The head is the last tilting piece of a robot's wrist, 400 a year. It swings in a fork with 68 mm between the cheeks. Measure from the wrist centre: x ahead, y along the tilt axis. On the +y side it is driven by a reducer output with a 44 mm spigot, its face at y = 26, and eight M4 threads on a 27 mm circle; peak torque is 51 N m. The reducer's 56 mm case starts at y = 29.5. A 4 mm diamond pin times the output, 18 mm from the tilt axis and 22.5 degrees up from x. On the other side it runs on a 35 x 47 x 7 mm bearing that ends at y = -33, with a 42 mm oil seal inside it. A bevel gear comes in there and meets another on the x axis. That one's holder is 35 mm across, with its flange seat at x = 41 and four M3 screws on 46. Ahead of it sits the tool reducer, its 70 mm flange at x = 76 with eight M3 screws on 63. A cap goes on over that reducer, and a dowel in the nose's end, at x = 83 and y = 37, sets its angle. To zero the tilt, a 3 mm pin goes through the cheek on the -y side into the head, at x = -30.5 and level with the tilt axis. The gears run in oil.

Two gear axes cross inside, and both reducers need true seats, so the head is one A356 casting with all its seats bored from three sides. Its body is a drum about the tilt axis, 72 mm across and 66 wide, which leaves 1 mm to each cheek. A nose grows out of it to 78 mm, for the tool reducer.

The gear room is a 42 mm bore from the bearing side. It stops at y = 18 and leaves an 8 mm wall toward the tilt reducer. The eight M4 screws go through that wall from inside, with sunk heads, so they are tightened through the bearing's 35 mm bore. At 51 N m they share 3.8 kN, under 0.5 kN each.

The nose is bored in steps of 70, 55 and 35 mm for the reducer, the coupling space and the gear holder. Its rim is only 4 mm thick, so it takes just a 2 mm dowel, and a small boss brings it to 6 mm there. Two M10 x 1 ports fill and drain the oil.

CAD program (build123d, mm):

```python
"""Head."""

import math
from collections import namedtuple
from functools import cache
from types import SimpleNamespace as Sizes
from build123d import *

LEAD_IN, SAND_DRAFT = 0.5, 1.1
Cut = namedtuple("Cut", "at shape high lead chamfer", defaults=(0, LEAD_IN))
Holes = namedtuple("Holes", "at spots d depth kind sink pitch", defaults=("drill", None, None))
Notch = namedtuple("Notch", "at depth length", defaults=(2, 4))
PITCH = {3: 0.5, 4: 0.7, 5: 0.8, 6: 1, 8: 1.25, 10: 1.5, 12: 1.75, 16: 2}
TAP_DRILL = {3: 2.5, 4: 3.3, 5: 4.2, 6: 5, 8: 6.8, 10: 8.5, 12: 10.2, 16: 14}
DRILL_POINT = 140
BOND = 0.015
PIN_COLLAR = Sizes(over=1.5, thick=1.2, seat=2, deep=1.5)  # of a diamond pin, and its counterbore; diameters over the pin's
MIDDLE = [(0, 0)]
X, Y, Z = Vector(1, 0, 0), Vector(0, 1, 0), Vector(0, 0, 1)


def polar(radius, angle, centre=(0, 0)):
    return centre[0] + radius * math.cos(math.radians(angle)), centre[1] + radius * math.sin(math.radians(angle))


def collared(h):
    """The last of these holes takes a diamond pin, whose collar lies captive under the piece that it locates."""
    *plain, last = h.spots
    return [*(h._replace(spots=[spot]) for spot in plain), h._replace(spots=[last], sink=(h.d + PIN_COLLAR.seat, PIN_COLLAR.deep))]


def ring(diameter, count, first=0):
    return [polar(diameter / 2, first + 360 * k / count) for k in range(count)]


def both_sides(half):
    """An outline that is symmetric about its first axis."""
    return [*half, *((u, -v, *rest) for u, v, *rest in reversed(half) if v)]


def facing(way, x=0, y=0, z=0, along=None):
    return Plane((x, y, z), x_dir=along or (Y if abs(way.X) > 0.9 else X), z_dir=way)


def under(at, height=0):
    """The plane at that height of another, looking the other way."""
    return Plane(at.origin + at.z_dir * height, x_dir=at.x_dir, z_dir=-at.z_dir)


def side(y):
    """The side view (x, z) at y."""
    return facing(-Y, y=y)


RECESS = 3  # depth of the pilot that takes a reducer's output


def oil_hole(at, depth):
    return [Cut(at, 17, 4), Holes(at, MIDDLE, 10, depth, "tap", pitch=1)]


CHEEK_SEAT = 41
A5_APEX, A6_APEX = -135, -125  # of the bevel pairs in the fork
HOLDER_D = 35
HOLDER_BOLTS = ring(46, 4, 45)
HEAD_PLUGS = [facing(Vector(u, 0, v), along=Y).offset(34.5) for u, v in (polar(1, 120), polar(1, -120))]
HEAD_PORTS = [oil_hole(at.offset(2), 19)[1] for at in HEAD_PLUGS]
ZERO_PIN, A5_ZERO = 3, [(-30.5, 0)]
FLAT_GEAR = Sizes(hub=44, body=56, flange=70, flange_z=(15, 19), back=21, bolts=ring(63, 8, 22.5))  # strain wave units of A5 and A6
HEAD_HALF, HEAD_R, HEAD_ROOM, HEAD_WALL_Y = 33, 36, 42, (18, 26)
NOSE = [(0, 0), (31, 0), (32, 52, 30), (39, 70, 20), (39, 88), (0, 88)]
NOSE_END, NOSE_D = 83, 78
A5_AT = facing(Y, y=HEAD_WALL_Y[1])
A6_AT = facing(-X, 95)
A5_BOLTS = ring(27, 8)
A5_PINS, A6_PINS = (Holes(facing(-Z), [spot], 4, 5.5) for spot in (polar(18, 22.5), (11, 0)))  # a spigot centres each reducer's output, and a diamond pin times it
HEAD_PIN = Holes(A5_AT, [(u, -v) for u, v in A5_PINS.spots], A5_PINS.d, 5, "ream")
NOSE_PIN = Holes(facing(X, NOSE_END), [(37, 0)], 2, 4, "ream")
HOLDERS = {"A5 cross": facing(Y, A5_APEX), "A6 cross": facing(-Y, A6_APEX), "A6 idler": facing(-Y), "A6 input": facing(X)}  # from each apex outward


def holder_seat(at, deep, thread=10):
    return [Cut(at.offset(CHEEK_SEAT - deep), HOLDER_D, deep, deep), Holes(at.offset(CHEEK_SEAT), HOLDER_BOLTS, 3, thread, "tap")]


HEAD_FAR = [Cut(facing(Y, y=HEAD_HALF), 2 * HEAD_R + 6, 4), Cut(A5_AT.offset(RECESS), FLAT_GEAR.body + 2, 4), Cut(A5_AT, FLAT_GEAR.hub, RECESS, RECESS),
            *collared(HEAD_PIN)]
HEAD_NEAR = [Cut(side(-HEAD_HALF), 2 * HEAD_R + 6, 4), Cut(side(7 - HEAD_HALF), 47 + 2 * BOND, 7, 7), Cut(side(HEAD_WALL_Y[0]), HEAD_ROOM, 44),
             Holes(side(HEAD_WALL_Y[0]), A5_BOLTS, 4.5, 8, sink=(8, 4)), Holes(side(-HEAD_HALF), A5_ZERO, ZERO_PIN, 6, "ream")]
HEAD_FRONT = [Cut(facing(X, NOSE_END), NOSE_D + 6, 5), Cut(under(A6_AT, FLAT_GEAR.flange_z[1]), FLAT_GEAR.flange, 7, 7),
              Cut(facing(X, CHEEK_SEAT), 55, 35), *holder_seat(HOLDERS["A6 input"], 31),
              Holes(under(A6_AT, FLAT_GEAR.flange_z[1]), FLAT_GEAR.bolts, 3, 8, "tap"), NOSE_PIN]


def spans(outline, chamfered=False):
    """Each corner of a closed outline as (entry, exit, arc centre or None, turns left)."""
    out = []
    for before, (u, v, *size), after in zip([outline[-1], *outline[:-1]], outline, [*outline[1:], outline[0]]):
        here = Vector(u, v)
        a, b = (Vector(*before[:2]) - here).normalized(), (Vector(*after[:2]) - here).normalized()
        half, left, size = math.radians(a.get_angle(b)) / 2, a.cross(b).Z < 0, size[0] if size else 0
        if not size or chamfered and size > 0:
            out.append((here + a * size, here + b * size, None, left))
        else:
            back = abs(size) / math.tan(half)
            out.append((here + a * back, here + b * back, here + (a + b).normalized() * (abs(size) / math.sin(half)), left))
    return out


def drawn(shape, at=Plane.XY, chamfered=False):
    """The sketch of a diameter or an outline."""
    with BuildSketch(at) as sketch:
        if isinstance(shape, list):
            corners = spans(shape, chamfered)
            with BuildLine():
                for (a, b, centre, _), following in zip(corners, [*corners[1:], corners[0]]):
                    if centre is not None:
                        ThreePointArc(a, centre + ((a + b) / 2 - centre).normalized() * (a - centre).length, b)
                    elif (b - a).length > 1e-6:
                        Line(a, b)
                    if (following[0] - b).length > 1e-6:
                        Line(b, following[0])
            make_face()
        else:
            Circle(shape / 2)
    return sketch.sketch


def prism(shape, at, height, mode=Mode.ADD):
    return extrude(drawn(shape, at), height, dir=at.z_dir, mode=mode)


def turned(profile, at=Plane.XY, mode=Mode.ADD, cast=False):
    """Revolves a profile about the plane's normal. On cast profiles, and where it is negative, the third size is a radius."""
    return revolve(drawn(profile, Plane(at.origin, x_dir=at.x_dir, z_dir=-at.y_dir), not cast), Axis(at.origin, at.z_dir), mode=mode)


def gable(at, size):
    """Slopes a raw end face away from the parting, y = 0."""
    slope = size * math.tan(math.radians(SAND_DRAFT))
    prism(both_sides([(0, 0), (-slope, size), (10, size)]), Plane(at.origin, x_dir=at.z_dir, z_dir=at.z_dir.cross(Y)).offset(-size), 2 * size, Mode.SUBTRACT)


def hole_profile(h):
    r = h.d / 2
    mouth = [(0, 0), (h.sink[0] / 2, 0), (h.sink[0] / 2, -h.sink[1]), (r, -h.sink[1])] if h.sink else [(0, 0), (r, 0)]
    if h.kind == "drill":
        return [*mouth, (r, -h.depth), (0, -h.depth)]
    core, deep = pilot_hole(h)
    return [*mouth, (r, -h.depth), (core / 2, -h.depth), (core / 2, -deep), (0, -deep - drill_tip(core))]


def pilot_hole(h):
    """Diameter and depth of the drill that goes before a tap or reamer."""
    return (h.d - h.pitch if h.pitch else TAP_DRILL[h.d], h.depth + 2 * PITCH[h.d]) if h.kind == "tap" else (h.d - 0.2, h.depth + 1)


def drill_tip(d):
    return d / 2 / math.tan(math.radians(DRILL_POINT / 2))


def notch_room(n):
    with BuildPart() as part:
        prism([(-n.depth, 0), (0, -n.depth), (n.depth, 0)], facing(X, -n.length / 2), n.length)
        for hand in (1, -1):
            turned([(0, -n.depth), (n.depth, 0), (0, 0)], facing(Z, hand * n.length / 2, along=X * -hand))
    return part.part


def machine(features):
    """Mills and then drills the piece that is being built."""
    cuts, holes = [], []
    for f in features:
        if isinstance(f, Holes):
            tool = turned(hole_profile(f), mode=Mode.PRIVATE)
            holes += [f.at.location * Pos(*spot) * tool for spot in f.spots]
        elif isinstance(f, Notch):
            holes.append(f.at.location * notch_room(f))
        elif f.lead:
            r = f.shape / 2
            cuts.append(turned([(0, 0), (r, 0), (r, f.lead - f.chamfer), (r + f.chamfer, f.lead), (0, f.lead)], f.at, Mode.PRIVATE))
        else:
            cuts.append(prism(f.shape, f.at, f.high, Mode.PRIVATE))
    for tools in (cuts, holes):
        if tools:
            add(tools, mode=Mode.SUBTRACT)


@cache
def head_outside():
    with BuildPart() as part:
        turned([(0, -HEAD_HALF - 3), (HEAD_R - 1, -HEAD_HALF - 3), (HEAD_R, 0), (HEAD_R - 1, HEAD_HALF + 3), (0, HEAD_HALF + 3)], facing(Y))
        turned(NOSE, facing(X, along=Z), cast=True)
        turned([(0, -22), (6, -20, 2), (6, 5), (0, 5)], facing(X, NOSE_END, NOSE_PIN.spots[0][0] - 2, along=Z), cast=True)
        gable(facing(X, NOSE_END + 3.5), 45)
    return part.part


with BuildPart() as part:
    add(head_outside())
    machine(HEAD_FAR + HEAD_NEAR + HEAD_FRONT + HEAD_PORTS)

result = part.part
```
